- Joins a walking robot's swing drive to its lift drive, turning about the first and carrying the second's axis.
- Datum: the swing axis, upright. The lift axis is level, 42.5 mm further out, square to the first.
- On each axis sit two 20 mm discs with outer faces 50 mm apart, 25 mm to each side of the shortest line between the axes. Each has a 7.8 mm pilot standing 0.7 mm proud and four M2 threads on a 14 mm circle. One disc drives, the other idles.
- Between the two axes, drives, plugs and thigh reach at most 17 mm from their own axis as they turn: 90° each way in swing, 95° in lift.
- A flat lead, 5 × 1.7 mm, must be tied to it near the lower disc.
- Loads: 13.2 N up at a foot 59 mm beyond the lift axis; 1.7 N m from the lift drive, limited by software; 3.43 N m from the swing drive at stall.
- 3,600 a year, handled by children.

Two forks at right angles could be two brackets bolted together. One cross-shaped blank avoids that joint: two ears fold towards the swing drive and two the other way. Laser and press brake suit it, in 1.5 mm 5052, tumbled and powder-coated.

The web stands midway between the axes. Its faces are 20.5 mm from each, clear of the 17 mm that turns inside. Each fork is 50.3 mm wide inside, which leaves 0.15 mm a side for coat and fold scatter; the screws draw it shut.

The ears are 22 mm wide, just covering the discs. Their 8 mm holes seat on the pilots after coating. The screw holes are a close 2.2 mm, because at stall each screw bears 3.43 / (4 × 0.007) = 122 N, or 41 MPa on the sheet.

Coves of 12 mm radius ease the cross's inner corners, and one leaves the lead an open way past. Each ear has a 7.5 × 4.5 window; the one beside the lower disc takes the tie. The web has a 9 mm hole.

I estimate first yield near 1.8 N m of torque from either drive. For the lift drive that is a thin margin, still to be tested. The swing drive at stall would bend the bracket, so it needs a software limit too.

The part in FreeCAD (millimetres):

```python
"""Hip bracket. One cross-shaped blank: two ears fold in over the hip servo, two fold out round the thigh."""

import math

import FreeCAD as App
import Part
from FreeCAD import Vector

COXA = 42.5
THICK = 1.5
FORK_GAP = 0.15  # on each side of a fork or channel, for the coat and the scatter of the folds; the screws draw it shut
M2_CLOSE = 2.2  # 2.08 when coated: these screws clock their piece and bear a servo's torque in shear
DISC_OUT = 25
HORN_CIRCLE = 14  # standard 25T disc: four holes on 14 mm
FORK = DISC_OUT + FORK_GAP  # half the inside width of every fork
PIVOT_HOLE = 8  # 0.08 over the pilot when coated
EAR_W, HIP_COVE, HIP_HOLE = 22, 12, 9
HIP_FLAT = FORK - THICK  # the web runs this far before it folds
EAR_REACH = COXA / 2 - THICK / 2 - THICK  # from the end of the fold to the pivot
WINDOW_L, WINDOW_W = 7.5, 4.5
WINDOW_AT = 13.6
X, Y, Z = Vector(1, 0, 0), Vector(0, 1, 0), Vector(0, 0, 1)


def fold(centre, start, toward, length, t, angle=90):
    """Makes a fold about centre. The sheet lies on the side start and curls toward the side toward."""
    along = start.cross(toward)
    half = along * (length / 2)
    inner = centre + start * t
    outer = centre + start * (2 * t)
    section = Part.makePolygon([inner - half, inner + half, outer + half, outer - half, inner - half])
    return Part.Face(section).revolve(centre, along, angle)


def pivot_ear(width, reach):
    """A round-ended fork cheek with the horn's holes; the pivot is the origin, the root lies at x = reach."""
    r = width / 2
    sides = Part.makePolygon([Vector(0, -r, 0), Vector(reach, -r, 0), Vector(reach, r, 0), Vector(0, r, 0)])
    end = Part.Arc(Vector(0, r, 0), Vector(-r, 0, 0), Vector(0, -r, 0)).toShape()
    ear = Part.Face(Part.Wire(sides.Edges + [end])).extrude(Z * THICK)
    holes = [Part.makeCylinder(PIVOT_HOLE / 2, THICK)]
    for x, y in ((1, 0), (0, 1), (-1, 0), (0, -1)):
        at = Vector(x, y, 0) * (HORN_CIRCLE / 2)
        holes.append(Part.makeCylinder(M2_CLOSE / 2, THICK, at))
    return ear.cut(holes)


middle = X * (COXA / 2)
window = Part.makeBox(WINDOW_L, WINDOW_W, THICK, Vector(WINDOW_AT - WINDOW_L / 2, -WINDOW_W / 2, 0))
ear = pivot_ear(EAR_W, EAR_REACH).cut(window)

# the web: a cross with a cove in each inner corner
back = middle - X * (THICK / 2)
half = EAR_W / 2
cove_end = half + HIP_COVE
cove_mid = cove_end - HIP_COVE * math.sqrt(0.5)
outline = []
for u, v in ((Y, Z), (Z, -Y), (-Y, -Z), (-Z, Y)):
    a = back + u * HIP_FLAT - v * half
    b = back + u * HIP_FLAT + v * half
    c = back + u * cove_end + v * half
    d = back + u * cove_mid + v * cove_mid
    e = back + u * half + v * cove_end
    f = back + u * half + v * HIP_FLAT
    outline += [
        Part.LineSegment(a, b).toShape(),
        Part.LineSegment(b, c).toShape(),
        Part.Arc(c, d, e).toShape(),
        Part.LineSegment(e, f).toShape(),
    ]
web = Part.Face(Part.Wire(outline)).extrude(X * THICK)
web = web.cut(Part.makeCylinder(HIP_HOLE / 2, THICK, back, X))

pieces = []
for way, side in ((-X, Z), (-X, -Z), (X, Y), (X, -Y)):
    pieces.append(fold(middle + way * (1.5 * THICK) + side * HIP_FLAT, -way, side, EAR_W, THICK))
    turn = App.Rotation(-way, side.cross(-way), side, "ZXY")
    place = App.Placement(middle + way * (COXA / 2) + side * FORK, turn)
    pieces.append(ear.transformed(place.toMatrix()))
bracket = web.multiFuse(pieces).removeSplitter()

result = bracket
Part.show(result)
```
